- Hangs a robot's hand on its wrist joint. Datum: the wrist's centre, where the pitch axis (across the palm) and the side-bend axis (through the palm) cross.
- Wrist cross: 14 mm long along the side-bend axis, with a 4 mm pin, 24 mm long, through it on that axis.
- Forearm fork: 12 mm gap between its prongs, which are 14 mm wide. The hand moves ±45° in pitch and ±30° sideways, but not both in full at once: the controller keeps it off the fork. The forearm twists the hand with up to 12 N m.
- Two push links end in ball studs, 17 mm toward the back of the hand and 14 mm to either side, level with the datum. Each stud's seat is 8.2 mm from its ball, with an M3 thread 3.5 mm long. Up to 200 N each.
- Palm: flat face 20 mm below, four M4 screws on 31.5 mm, from 45°.
- A 4 mm cable in a 6.4 mm sleeve passes 17 mm toward the palm side.
- Payload 2 kg; 200 a year.

A disc with two lugs does the whole job, milled from one block of 7075-T6, tumbled and anodised. Along the hand, the thinner lug takes about 250 N from the pin, which is 13 MPa beside its hole. The forearm's twist loads it far more, and most at 45° of pitch, where the cross carries 12 / cos 45° = 17 N m. The pin bears on 4.9 mm of each lug, 19.1 mm apart from middle to middle, so each takes about 890 N sideways. The pin lies 16 mm above the disc, so the thinner lug, 8 x 4.9 mm, bears about 270 MPa at its foot. At that angle the links' 400 N also press the cross against a lug with about 280 N, which adds up to 140 MPa. The alloy yields near 500 MPa, so it holds the 410 MPa in all. Room and threads set the sizes.

The disc is 45 mm across and 4 mm thick, enough to surround the M4 circle and the 6.5 mm cable hole.

The lugs stand 14.2 mm apart and clear the cross by 0.1 mm at each end. When the hand pitches, they dip between the fork's prongs. The front lug is 8 mm wide and the rear one 11.6, both under the 12 mm gap.

The rear lug runs back to 21 mm and also holds both ball studs, one from each side. Its width puts their seats where the links need them. The pin's bore is drilled right through both lugs in line; the studs' threads end just short of it.

CAD program (build123d, mm):

```python
"""Wrist plate."""

import math
from collections import namedtuple
from build123d import *

X, Y, Z = Vector(1, 0, 0), Vector(0, 1, 0), Vector(0, 0, 1)
Thread = namedtuple("Thread", "pitch clear head sink key")  # ISO 4762 heads, ISO 273 holes
METRIC = {2: Thread(0.4, 2.4, 3.8, 4.4, 1.5), 3: Thread(0.5, 3.4, 5.5, 6.2, 2.5), 4: Thread(0.7, 4.5, 7, 7.5, 3),
          5: Thread(0.8, 5.5, 8.5, 9, 4), 6: Thread(1, 6.6, 10, 11, 5), 8: Thread(1.25, 9, 13, 14, 6)}
SLIP = 0.05
PALM_ROWS = ((-104, -13, 14, -41, 41, 5), (-85, -16, 17, -42, 42, 5), (-60, -18, 19, -40, 40, 4.5), (-42, -20, 20, -31, 31, 3),
             (-30, -21, 21, -24, 24, 2.3), (-20, -22, 22, -22, 22, 2))
Ball = namedtuple("Ball", "d neck reach m thread eye width")
WRIST_BALL = Ball(7, 3, 8.2, 3, 3.5, 10, 3.4)
SIDE_PIN = 4
WRIST_LEVER = 17
WRIST_SPREAD = 14
WRIST_WAY, WRIST_WAY_X = 6.5, -17
CUT = Mode.SUBTRACT
FAR = 600


def polar(radius, degrees):
    return radius * math.cos(math.radians(degrees)), radius * math.sin(math.radians(degrees))


def circle_of(d, count, start=None):
    """Points evenly spaced on a circle; by default they straddle the X axis."""
    return [polar(d / 2, (180 / count if start is None else start) + 360 * k / count) for k in range(count)]


def disc(d, u=0, v=0):
    return Face(Wire.make_circle(d / 2, Plane((u, v, 0))))


def outline(*corners):
    """A polygon through (u, v) or (u, v, corner radius)."""
    points, runs = [Vector(*c[:2]) for c in corners], []
    for k, (corner, p) in enumerate(zip(corners, points)):
        if len(corner) < 3 or not corner[2]:
            runs.append([p])
            continue
        a, b = (points[k - 1] - p).normalized(), (points[(k + 1) % len(points)] - p).normalized()
        half, r = math.acos(a.dot(b)) / 2, corner[2]
        runs.append([p + a * (r / math.tan(half)), p + (a + b).normalized() * (r / math.sin(half) - r), p + b * (r / math.tan(half))])
    return closed(runs)


def closed(runs):
    """A face from corners (one point) and arcs (three points), joined by lines."""
    edges = []
    for run, following in zip(runs, runs[1:] + runs[:1]):
        if len(run) == 3:
            edges.append(Edge.make_three_point_arc(*run))
        if (following[0] - run[-1]).length > 1e-6:
            edges.append(Edge.make_line(run[-1], following[0]))
    return Face(Wire(edges))


def box(u0, u1, v0, v1, r=0):
    return outline((u0, v0, r), (u1, v0, r), (u1, v1, r), (u0, v1, r))


def sketch_plane(axis, at):
    """Sketches across X are (y, z), across Y (x, z), across Z (x, y); a Plane stands for itself."""
    if isinstance(axis, Plane):
        return axis.offset(at), axis.z_dir
    return (Plane.YZ.offset(at) if axis == X else Plane.XZ.offset(-at) if axis == Y else Plane.XY.offset(at)), axis


def pad(axis, sketches, start, end, mode=Mode.ADD):
    """Extrudes one sketch or several along the axis, from start to end."""
    plane, way = sketch_plane(axis, min(start, end))
    extrude([plane * s for s in (sketches if isinstance(sketches, list) else [sketches])], abs(end - start), dir=way, mode=mode)


def pocket(axis, sketches, start, end):
    pad(axis, sketches, start, end, CUT)


def holes(axis, points, d, start, end):
    pocket(axis, [disc(d, *p) for p in points], start, end)


HAND_SCREWS, HAND_FACE, HAND_T = circle_of(31.5, 4), PALM_ROWS[-1][0], 4  # four M4 on the bolt circle of ISO 9409-1-31.5, which itself takes M5

top, boss = HAND_FACE + HAND_T, WRIST_SPREAD - WRIST_BALL.reach
with BuildPart() as piece:
    pad(Z, disc(45), HAND_FACE, top)
    pad(Z, [box(-12, -7.1, -4, 4), outline((7.1, -4), (14, -boss), (21, -boss), (21, boss), (14, boss), (7.1, 4))], top, 4)
    holes(X, [(0, 0)], SIDE_PIN + SLIP, -FAR, FAR)
    holes(Y, [(WRIST_LEVER, 0)], WRIST_BALL.m, -FAR, FAR)
    holes(Z, HAND_SCREWS, METRIC[4].clear, HAND_FACE, top)
    holes(Z, [(WRIST_WAY_X, 0)], WRIST_WAY, HAND_FACE, top)  # cable way

result = piece.part
```
